Four finger modules have to be tied to the wrist of a prosthetic hand; x runs to the little finger, y to the fingertips and z out of the palm, from the wrist axis. Their pivots lie at (−28.5, 81), (−9.5, 82), (9.5, 76) and (28.5, 60), z 0, fanned 2°, 0°, −2° and 0°; each block is 17 mm wide, ends 13 mm behind its pivot, rests at z −12 and has an M3 screw 10.5 mm behind the pivot and leads leaving its back. The frame meets the wrist platform at y 5 (M3 at x −8.5 and 5.5, z −11.6), a strut at z 3 (M3 at −2, 60), the thumb's mount at z −8.7 (M2 at −21.7 and −17.1, y 60), a circuit board at z −12.5 with parts beneath it (M2 at −21.5, 36; 25.5, 35; −9.5, 52) and a back cover at z −17 (M2.5 at −1.5, 8.5 and 1, 60.6). One finger may bear 314 N, all four 883 N; 150 a year.

7075-T6 is chosen for its strength at low weight, and milling suits 150 pieces. All seats for blocks, board and mount face the palm, so one set-up cuts them and keeps the knuckles true to each other.

Behind each block stands a wall, about 5 mm thick or more at its seat and rising to z 3. The block's back face lies against it, so one screw is enough to hold a finger square. The screw goes into a tab 12 mm wide and 5 mm thick under the block. A notch 9 mm wide in each wall lets the finger's leads through to the board.

Between these walls and the wrist the frame is only a web, 2.5 mm thick. A window in it makes room for the parts under the board, which stands on three 5 mm posts. At the wrist the web grows into a foot 23 mm wide and 7 mm deep, for the two M3 screws. The strut's thread sits in the thick wall behind middle and ring finger, where its pull enters the frame directly.

The part in build123d (millimetres):

```python
"""Palm frame."""

from build123d import *

FINGERS = {  # knuckle x, knuckle y, fan, digit size, degrees closed
    "index": (-28.5, 81, 2, 6, 8),
    "middle": (-9.5, 82, 0, 6, 7),
    "ring": (9.5, 76, -2, 5, 4),
    "little": (28.5, 60, 0, 2, 0),
}
BLOCK_W = 17
BLOCK_BACK = -12
BLOCK_TOP = -7
BLOCK_BASE = -13
BLOCK_SCREW_Y = -10.5
MOUNT_LEG_X = (-24.2, -14.6)
MOUNT_Z = -8.7
MOUNT_SCREWS = [(-21.7, 60), (-17.1, 60)]
PLATFORM_T = 5
FRAME_BACK, WEB_TOP, SHELF_FRONT, SHELF_T, NOTCH_W, NOTCH_FLOOR, TAB_W = -17, -14.5, 3, 5, 9, -8.5, 12
FOOT_X, FOOT_TOP, FOOT_FRONT, RISER_X = (-13, 10), 12, -8.5, 13.6
FOOT_SCREWS = [(-8.5, -11.6), (5.5, -11.6)]
STRUT_X = -2
STRUT_W = 7
STRUT_SCREW_Y = 60
POST_Y = 57
BOARD_Z = -12.5
BOARD_SCREWS = [(-21.5, 36), (25.5, 35), (-9.5, 52)]
BACK_SCREWS = [(-1.5, 8.5), (1, 60.6)]
UP = (Align.CENTER, Align.CENTER, Align.MIN)
CUT = Mode.SUBTRACT
Y = Vector(0, 1, 0)
Z = Vector(0, 0, 1)


def facing(origin, z_dir, x_dir=None):
    return Location(Plane(origin, x_dir=x_dir, z_dir=z_dir))


KNUCKLES = [Pos(x, y, 0) * Rot(0, 0, fan) for x, y, fan, _, _ in FINGERS.values()]
SHELF_Y = [y + BLOCK_BASE - SHELF_T for _, y, _, _, _ in FINGERS.values()]


def slab(xs, ys, zs, mode=Mode.ADD, at=Location()):
    """A box between two values on each axis."""
    with Locations(at * Pos(sum(xs) / 2, sum(ys) / 2, sum(zs) / 2)):
        Box(abs(xs[1] - xs[0]), abs(ys[1] - ys[0]), abs(zs[1] - zs[0]), mode=mode)


def boss(start, way, d, length, mode=Mode.ADD, at=Location()):
    with Locations(at * facing(start, way)):
        Cylinder(d / 2, length, align=UP, mode=mode)


def bore(start, way, d, depth, at=Location()):
    boss(start, way, d, depth, CUT, at)


PITCH = {1.6: 0.35, 2: 0.4, 2.5: 0.45, 3: 0.5, 4: 0.7, 5: 0.8}


def tapped(start, way, d, depth, at=Location()):
    """A blind thread, with the tap drill's room beyond it."""
    bore(start, way, d, depth, at)
    bore(start, way, d - PITCH[d], depth + 2 * PITCH[d], at)


def width(w):
    return -w / 2, w / 2


def shelf_corner(finger, x, y=BLOCK_BASE):
    point = (KNUCKLES[finger] * Pos(x, y)).position
    return point.X, point.Y


edge, riser = BLOCK_W / 2 - 0.5, BLOCK_W / 2 - 1.4
post = (STRUT_X - STRUT_W / 2, POST_Y)
with BuildPart() as frame:
    with BuildSketch(Plane.XY.offset(FRAME_BACK)) as web:
        Polygon((FOOT_X[0], PLATFORM_T), (FOOT_X[1], PLATFORM_T), (17, 16), (29, 34), (31, SHELF_Y[3] + 1), (14, SHELF_Y[3] + 1), (14, SHELF_Y[2] + 1),
                (-3, SHELF_Y[2] + 1), (-3, SHELF_Y[0] + 1), (-27, SHELF_Y[0] + 1), (-26, 34), (-21, 18), align=None)
    extrude(amount=WEB_TOP - FRAME_BACK)
    with BuildSketch(Plane.XY.offset(FRAME_BACK)) as window:  # for the chips and the inlet's solder tails under the board
        Polygon((-15, 16), (9, 16), (22, 31), (22, 39), (8, 39), (8, 48), (-18, 48), (-18, 28), align=None)
        fillet(window.vertices(), 3.2)
    extrude(amount=5, mode=CUT)
    with BuildSketch(Plane.XY.offset(FRAME_BACK)) as shelf:  # a step for each knuckle block
        inside = [shelf_corner(0, 11), shelf_corner(2, -11.6), (shelf_corner(2, riser)[0], shelf_corner(3, 0)[1]), (RISER_X, POST_Y), (post[0], SHELF_Y[0])]
        Polygon((shelf_corner(0, -edge)[0], SHELF_Y[0]), inside[4], post, inside[3], (RISER_X, SHELF_Y[3]), (shelf_corner(3, edge - 1)[0], SHELF_Y[3]), shelf_corner(3, edge),
                inside[2], shelf_corner(2, riser), inside[1], (inside[1][0], shelf_corner(1, 0)[1]), shelf_corner(1, -6), inside[0], shelf_corner(0, -edge), align=None)
        fillet([shelf.vertices().sort_by_distance(corner)[0] for corner in inside[1:]], 3.1)
    extrude(amount=SHELF_FRONT - FRAME_BACK)
    slab((RISER_X, FINGERS["little"][0]), (SHELF_Y[3], FINGERS["little"][1] + BLOCK_TOP), (FRAME_BACK, BLOCK_BACK))  # ties the little finger's tab to the riser
    for knuckle in KNUCKLES:
        slab(width(TAB_W), (BLOCK_BASE - 1, BLOCK_TOP), (FRAME_BACK, BLOCK_BACK), at=knuckle)
        slab(width(NOTCH_W), (BLOCK_BASE - 10, BLOCK_BASE + 1), (NOTCH_FLOOR, 5), CUT, knuckle)
        bore((0, BLOCK_SCREW_Y, BLOCK_BACK), -Z, 3, 6, knuckle)
    for knuckle, side in ((KNUCKLES[0], -1), (KNUCKLES[3], 1)):  # clear of the back cover's corners
        slab((side * TAB_W / 2, side * 15), (-25, 0), (-20, BLOCK_BACK), CUT, knuckle)
    slab(FOOT_X, (PLATFORM_T, FOOT_TOP), (FRAME_BACK, FOOT_FRONT))
    with BuildSketch(Plane.XY.offset(FRAME_BACK)) as leg:  # seat of the upper mount
        (x0, x1), y = MOUNT_LEG_X, SHELF_Y[0]
        Polygon((x0, 57), (x1, 57), (x1, y), (x1 + 3, y), (x1 + 3, y + 1), (x0 - 3, y + 1), (x0 - 3, y), (x0, y), align=None)
        fillet([leg.vertices().sort_by_distance((x, y))[0] for x in MOUNT_LEG_X], 2.1)
    extrude(amount=MOUNT_Z - FRAME_BACK)
    for x, y in BOARD_SCREWS:
        boss((x, y, FRAME_BACK), Z, 5, BOARD_Z - FRAME_BACK)
        bore((x, y, BOARD_Z), -Z, 2, 6)
    for x, y in MOUNT_SCREWS:
        tapped((x, y, MOUNT_Z), -Z, 2, 6)
    for x, z in FOOT_SCREWS:
        bore((x, PLATFORM_T, z), Y, 3, FOOT_TOP - PLATFORM_T)
    for x, y in BACK_SCREWS:
        tapped((x, y, FRAME_BACK), Z, 2.5, 5.5)
    tapped((STRUT_X, STRUT_SCREW_Y, SHELF_FRONT), -Z, 3, 7.5)

result = frame.part
```
